Inside the clear cover of a pan-tilt camera, this part forms the body round the zoom camera and tilts with it from -20 to +90 degrees. Taking the tilt axis and its middle as datum, two end discs, 96.9 mm across and 2.5 mm thick, have their inner faces 21.5 mm to each side; each has screw holes 45 mm from the axis, at the rear, top and bottom, and carries a trunnion, so the two must line up within a few minutes of arc. The 170 g camera, 40 mm wide, 70 long and 42 high, hangs on one disc with its front 43 mm ahead of the axis, and looks through a glass window of 34 x 2 mm. The cover's inside is a sphere of 56.9 mm radius, and the fixed cheeks begin 28 mm to each side. Stray reflections must be kept down. Sixty a year.

A ball shape uses the cover best: 55.4 mm in radius, it keeps 1.5 mm of air at every tilt angle. The wall is 2.9 mm, but thins to a lip of 0.9 mm at the chamfered mouths of the end seats. The band is 48 mm wide, inside the cheeks.

At 60 a year I sinter it in PA12, with the screw bosses and the window's seat grown in. Sintering alone won't line up the trunnions, so the two end seats are bored to 97 mm, the second located on the first. That leaves the discs 0.1 mm of play.

Three bosses run across the band at the rear, top and bottom, with 2.3 mm pilot holes for tapping screws. The front stays free for the lens. There the window lies in a 34.4 mm pocket against a ledge with a 30 mm opening. Black paint cuts reflections in the cover.

The part in build123d (millimetres):

```python
"""Drum. The band round the zoom block. It turns about x and looks along -y."""

import math
from build123d import *

def sin(degrees):
    return math.sin(math.radians(degrees))


def cos(degrees):
    return math.cos(math.radians(degrees))


def polar(radius, degrees):
    return radius * cos(degrees), radius * sin(degrees)


TAPPING_L = 9.5
TAPPING_PILOT = 2.3
LEAD_IN = 0.5
SHELL = 3
DRUM_R, DRUM_W, DRUM_END_T, DRUM_SCREWS, LENS_D = 55.5, 43, 2.5, [polar(45, a) for a in (0, 90, 270)], 34
DRUM_SEAT = 97
UP, DOWN, LEFT, RIGHT, FORE, AFT = (Vector(v) for v in [(0, 0, 1), (0, 0, -1), (1, 0, 0), (-1, 0, 0), (0, -1, 0), (0, 1, 0)])
STANDING, HANGING = (Align.CENTER, Align.CENTER, Align.MIN), (Align.CENTER, Align.CENTER, Align.MAX)


def at(point, up=UP, x_dir=None):
    return Plane(point, x_dir=x_dir, z_dir=up).location


def bore(diameter, depth, places):
    """Holes from each place along its -z."""
    with Locations(*places):
        Cylinder(diameter / 2, depth, align=HANGING, mode=Mode.SUBTRACT)


def lead_in(diameter, places):
    """A chamfer at the mouth of a bore that runs along each place's -z."""
    with Locations(*places):
        Cone(diameter / 2, diameter / 2 + LEAD_IN, LEAD_IN, align=HANGING, mode=Mode.SUBTRACT)


LENS_Y = -51

ends = [at((s * DRUM_W / 2, y, z), LEFT * s) for s in (1, -1) for y, z in DRUM_SCREWS]
lens, seats = at((0, LENS_Y, 0), FORE), [at((s * (DRUM_W / 2 + DRUM_END_T), 0, 0), LEFT * s) for s in (1, -1)]
with BuildPart() as drum:
    Sphere(DRUM_R, rotation=(0, 90, 0))
    Sphere(DRUM_R - SHELL, rotation=(0, 90, 0), mode=Mode.SUBTRACT)
    with BuildSketch(Plane.YZ):
        for y, z in DRUM_SCREWS:
            add(SlotCenterPoint(Vector(y, z) * 1.1, (y, z), 8, mode=Mode.PRIVATE))
    extrude(amount=DRUM_W / 2, both=True)
    with Locations(lens * Pos(0, 0, -5)):
        Cylinder(LENS_D / 2 + 3, 12, align=STANDING)
    Sphere(DRUM_R - 0.1, rotation=(0, 90, 0), mode=Mode.INTERSECT)
    Box(DRUM_W + 2 * DRUM_END_T, 3 * DRUM_R, 3 * DRUM_R, mode=Mode.INTERSECT)
    bore(DRUM_SEAT, DRUM_END_T, seats)
    lead_in(DRUM_SEAT, seats)
    bore(LENS_D + 0.4, 12, [lens * Pos(0, 0, 10)])
    bore(LENS_D - 4, 8, [lens])
    bore(TAPPING_PILOT, TAPPING_L, ends)

result = drum.part
```
